- Job: carries the lifting force from a ball nut to the vertical carriage of a lift column.
- Datum: the screw's axis, and the upper face of the nut's flange.
- Nut: body 63 mm across, rising from the flange. The flange is 93 mm across and has eight holes for M8 on a 78 mm circle, at 15° and 45° either side of the left-right line.
- Carriage: a flat vertical seat with a 1.5 mm shim on it, whose face is 130 mm in front of the axis, and with four holes for M10, 84 mm apart across and at heights of 12 and 38 mm. The shim's gauge is chosen at assembly, to put the nut on the screw's line.
- On the way there the block passes a slot 150 mm wide.
- Two overtravel switches look forward at it from 59 mm behind the axis. They sense any metal within 8 mm.
- Force: 5.4 kN lasting and 8 kN peak, along the screw.
- Dry indoor column; 300 a year.

The force acts 130 mm from the carriage, so the block is a short, deep bracket: 8,000 × 0.13 = 1,040 N m at its front face. A 120 × 50 mm section of 6061-T6 sees 1,040,000/50,000 = 21 MPa there.

That section is a flat bar. I saw it to length, square the end that meets the carriage, bore it 63 mm for the nut, then drill and tap it. The width leaves 15 mm each side in the slot and 28.5 mm of metal beside the bore.

The block ends 55 mm behind the axis. This closes the ring round the nut with 23.5 mm of metal, and gives the switches a flat target at 4 mm.

The carriage screws are the tight spot. Their rows are only 26 mm apart, so at peak force the far row pulls about 12.5 kN a screw. Their M10 threads are therefore 19 mm deep, as are the nut's M8 threads.

The part in FreeCAD (millimetres):

```python
"""Nut block."""

import math

import FreeCAD as App
import Part
from FreeCAD import Vector

COLUMN_FACE = 430
SKIM = 1.5
GROUND = 0.4
RAIL_TOP = 42  # profile rail 30
SCREW_Y = COLUMN_FACE + 90
NUT = (63, 93, 78)
NUT_BLOCK = (120, 50, 55)
CARRIAGE_BACK = COLUMN_FACE + GROUND + SKIM - RAIL_TOP
PITCH = {8: 1.25, 10: 1.5}


def polar(r, angle, z=0):
    return Vector(r * math.cos(math.radians(angle)), r * math.sin(math.radians(angle)), z)


def tapped(places, inward, m, depth):
    """The solids that a set of blind tapped holes takes away."""
    pitch = PITCH[m]
    d = round((m - pitch) * 20) / 20
    above = 0.5
    tools = []
    for place in places:
        drill = Part.makeCylinder(d / 2, depth + 2 * pitch, place, inward)
        thread = Part.makeCylinder(m / 2, depth + above, place - inward * above, inward)
        tools.append(thread.fuse(drill))
    return tools


wide, high, behind = NUT_BLOCK
front = CARRIAGE_BACK - SCREW_Y

NUT_BLOCK_SCREWS = [Vector(x, front, high / 2 + z) for x in (-42, 42) for z in (-13, 13)]
NUT_SCREWS = [a + b for a in (0, 180) for b in (-45, -15, 15, 45)]

block = Part.makeBox(wide, behind - front, high, Vector(-wide / 2, front, 0))

# Bore for the nut, chamfered at the bottom
section = Part.Face(Part.makePolygon([
    Vector(0, 0, -1),
    Vector(NUT[0] / 2 + 2, 0, -1),
    Vector(NUT[0] / 2, 0, 1),
    Vector(NUT[0] / 2, 0, high),
    Vector(0, 0, high),
    Vector(0, 0, -1),
]))
block = block.cut(section.revolve(Vector(0, 0, 0), Vector(0, 0, 1), 360))

holes = tapped([polar(NUT[2] / 2, a) for a in NUT_SCREWS], Vector(0, 0, 1), 8, 19)
holes += tapped(NUT_BLOCK_SCREWS, Vector(0, 1, 0), 10, 19)
for hole in holes:
    block = block.cut(hole)

result = block
Part.show(result)
```
